On one side of a robot's elbow, a stub shaft must join the upper arm's hub to the lower arm's fork and also hold a spring balancer that pulls sideways with 11 to 29 kN, while the drive's peak puts up to 70 kN on the fork's bearing. All distances count outward from the hub's face: the hub has an 80 mm bore, chamfered 2 mm at the face, whose machined back lies 56 mm inward, with the space from 61 mm inward kept free for cables; an 80 mm seal lip runs at 12 to 22 mm inside a 100 mm bore, a taper bearing of 70 mm bore at 26 to 51 mm with an M70 × 2 lock nut, a 65 mm seal lip at 69 to 79 mm, a 55 mm lip at 175 to 183 mm, and the balancer's 40 mm bearing at 186 to 209 mm with an M40 × 1.5 nut. Make 400 a year.

The pull acts 198 mm out from the hub, so bending rules. Just behind the taper bearing, where the thread relief is 67 mm across, 29 kN × 149 mm gives about 147 MPa. At the hub's face, where the shaft is 80 mm thick, the fork's 70 kN × 38 mm can add to the pull: 168 MPa at most. Turned from tempered 42CrMo4 bar, it holds both at rest; fatigue is to be tested. The seats are ground.

From the first seal on, the diameters fall in the order of assembly: 80, 70, 65, 55 and 40 mm, so every seal and bearing passes freely to its place. The taper bearing has 2 mm to the shoulder behind it, which leaves the nut free to set its play.

A press fit alone would work loose under the swinging pull. A 98 mm collar, as large as the 100 mm bore allows, therefore seats on the hub's face. A 17.5 mm hole through the shaft takes a long M16 screw into a disc behind the hub, which pulls the collar tight.  The shaft ends 42 mm inside the hub and leaves the cable space open.

The part in FreeCAD (millimetres):

```python
"""Balancer shaft. Z points outward along its axis, and the hub's face lies at z = 100."""

import math
import FreeCAD as App
import Part
from FreeCAD import Vector

BEARING_FIT = 0.015
PRESS = 0.075
SLIDE_FIT = 0.02  # of each bearing that can't be adjusted only one ring is tight; the other has this play: g6, G6
PITCH = {40: 1.5, 70: 2}
CLEAR = {16: 17.5}
# rings: (bore, d, width)
ELBOW_BEARING = (70, 110, 25)
EYE_BEARING = (40, 80, 23)
KM8 = (40, 58, 9)
KM14 = (70, 92, 12)
EYE_SEAL = (55, 72, 8)
INNER_SEAL = (80, 100, 10)
OUTER_SEAL = (65, 110, 10)
BALANCER_FACE = 268
FORK_OUT = 180
HUB_FACE = 100
HUB_GAP = 42
PIN_COLLAR = 18
TIE_SCREW = 16  # draws the shaft's collar onto the hub's face with 130 kN
COUNTERBORE = 25
EDGE = 0.5

ELBOW_SEAT = FORK_OUT - 54
SHAFT_SEAT = 80
SHAFT_COLLAR = 98
HUB_BACK = HUB_GAP + 2


def relief(size):
    return size - 1.5 * PITCH[size]


def bearing_end(bearing, nut, z):
    """Steps from a shoulder at z: the bearing's seat, a relief and the lock nut's thread, of which two full turns stand through the nut."""
    end, pitch = z + bearing[2], PITCH[nut[0]]
    fit = -SLIDE_FIT if bearing is EYE_BEARING else BEARING_FIT
    return [(bearing[0] + fit, end - pitch),
            (relief(nut[0]), end + pitch),
            (nut[0], end + nut[2] + 2.75 * pitch)]


def step_line(start, steps, threads, roots):
    """The edges of a turned piece's outside, from its start to its end; outer edges are chamfered and roots rounded."""
    edges = []
    last = None
    for k, (d, z1) in enumerate(steps):
        r = d / 2
        z0 = steps[k - 1][1] if k else start
        edge = 0.7 * PITCH[d] if k in threads else EDGE
        for z, inward, other in ((z0, 1, k - 1), (z1, -1, k + 1)):
            drop = r - steps[other][0] / 2 if 0 <= other < len(steps) else math.inf
            middle = None
            if drop > edge:
                points = [Vector(r - edge, 0, z), Vector(r, 0, z + inward * edge)][::inward]
            elif drop < 0 and z in roots:
                radius = roots[z]
                sag = radius * (1 - math.sqrt(0.5))
                points = [Vector(r + radius, 0, z), Vector(r, 0, z + inward * radius)][::inward]
                middle = Vector(r + sag, 0, z + inward * sag)
            else:
                points = [Vector(r, 0, z)]
            if last is not None:
                edges.append(Part.LineSegment(last, points[0]).toShape())
            if middle is not None:
                edges.append(Part.Arc(points[0], middle, points[1]).toShape())
            elif len(points) == 2:
                edges.append(Part.LineSegment(points[0], points[1]).toShape())
            last = points[-1]
    return edges


DRAW_DISC_START = HUB_BACK - 5
SHAFT_SCREW = 240
SHAFT_HEAD = DRAW_DISC_START + SHAFT_SCREW
SHAFT_START = HUB_BACK + 14

# steps (diameter, up to z)
SHAFT_ROOT = [(SHAFT_SEAT + PRESS, HUB_FACE),
              (SHAFT_COLLAR, HUB_FACE + 11),
              (INNER_SEAL[0], ELBOW_SEAT - 2),
              *bearing_end(ELBOW_BEARING, KM14, ELBOW_SEAT)]
# shoulders {z: radius}
SHAFT_RADII = {z: 2 for _, z in SHAFT_ROOT[:3]}
SHAFT_RADII[SHAFT_ROOT[-1][1]] = 0.9
BALANCER_SHAFT = [*SHAFT_ROOT,
                  (OUTER_SEAL[0], BALANCER_FACE),
                  (EYE_SEAL[0], BALANCER_FACE + PIN_COLLAR),
                  *bearing_end(EYE_BEARING, KM8, BALANCER_FACE + PIN_COLLAR)]


def make_balancer_shaft():
    edges = step_line(SHAFT_START, BALANCER_SHAFT, (5, 10), SHAFT_RADII)
    end = BALANCER_SHAFT[-1][1]
    # The hole along the axis, and the counterbore down to the screw's head
    hole = CLEAR[TIE_SCREW] / 2
    bore = Part.makePolygon([
        edges[-1].Vertexes[-1].Point,
        Vector(COUNTERBORE / 2, 0, end),
        Vector(COUNTERBORE / 2, 0, SHAFT_HEAD),
        Vector(hole, 0, SHAFT_HEAD),
        Vector(hole, 0, SHAFT_START),
        edges[0].Vertexes[0].Point,
    ])
    section = Part.Face(Part.Wire(edges + bore.Edges))
    return section.revolve(Vector(0, 0, 0), Vector(0, 0, 1), 360)


result = make_balancer_shaft()
Part.show(result)
```
